- Guards a cable loom where it crosses in the open from a girder's side wall to a cable tray, under passing roller blocks.
- Datum: the wall's outer face, and the top of the bracket that the loom crosses on.
- Bracket: box section 100 mm wide, with 6 mm corner radii.
- Loom: 64 mm wide, between 10 and 47 mm above the bracket. It leaves the wall through a slot with a rubber edging, which is fitted after the hood.
- Tray: begins 240 mm from the wall.
- Roller blocks: pass 63 mm above the bracket, out to 118 mm from the wall, at up to 2 m/s.
- Load: none but an occasional knock.
- Quantity: 20 a year.

Between loom and roller blocks there are only 16 mm, so the cover has to be thin and stiff. An upturned channel of 3 mm S235 sheet does it. It is 53 mm high, which leaves 3 mm over the loom and 10 mm under the blocks.

Its width of 88 mm is the flat of the bracket's top between the corner radii, so both edges stand on flat metal and can be welded. Inside, 82 mm leaves 9 mm on each side of the loom.

It is 170 mm long and starts 30 mm from the wall, so that the rubber edging can be worked in behind it. It ends at 200 mm, well past the blocks' path. The sheet is laser-cut and folded twice on the brake, with a 3 mm inner radius.

The model, in build123d:

```python
"""Girder hood, drawn upside down: its top lies on z = 0, its edges point up. x runs outward from its near end, 30 mm from the wall."""

from functools import cache
from build123d import *

BRACKET_W = 100
BRACKET_R = 6
SHEET_T = 3
HOOD_W = BRACKET_W - 2 * BRACKET_R
HOOD_L = 170
Y_HOOD_H = 53


def folded_section(width, height, t, both=True):
    """Sheet that lies on z = 0, with a flange up along +y and, for a channel, along -y too. The bends' inner radius is t."""
    with BuildSketch(Plane.YZ) as section:
        for inset, mode in ((0, Mode.ADD), (t, Mode.SUBTRACT)):
            with BuildSketch(mode=mode) as skin:
                with Locations((0 if both else -inset, inset)):
                    Rectangle(width - 2 * inset * both, height, align=(Align.CENTER, Align.MIN))
                corners = skin.vertices().group_by(Axis.Y)[0].sort_by(Axis.X)
                fillet(corners if both else corners[-1], 2 * t - inset)
    return section.sketch


def hood(height):
    with BuildPart() as piece:
        extrude(folded_section(HOOD_W, height, SHEET_T), HOOD_L)
    return piece.part


@cache
def make_girder_hood():
    return hood(Y_HOOD_H)


result = make_girder_hood()
```
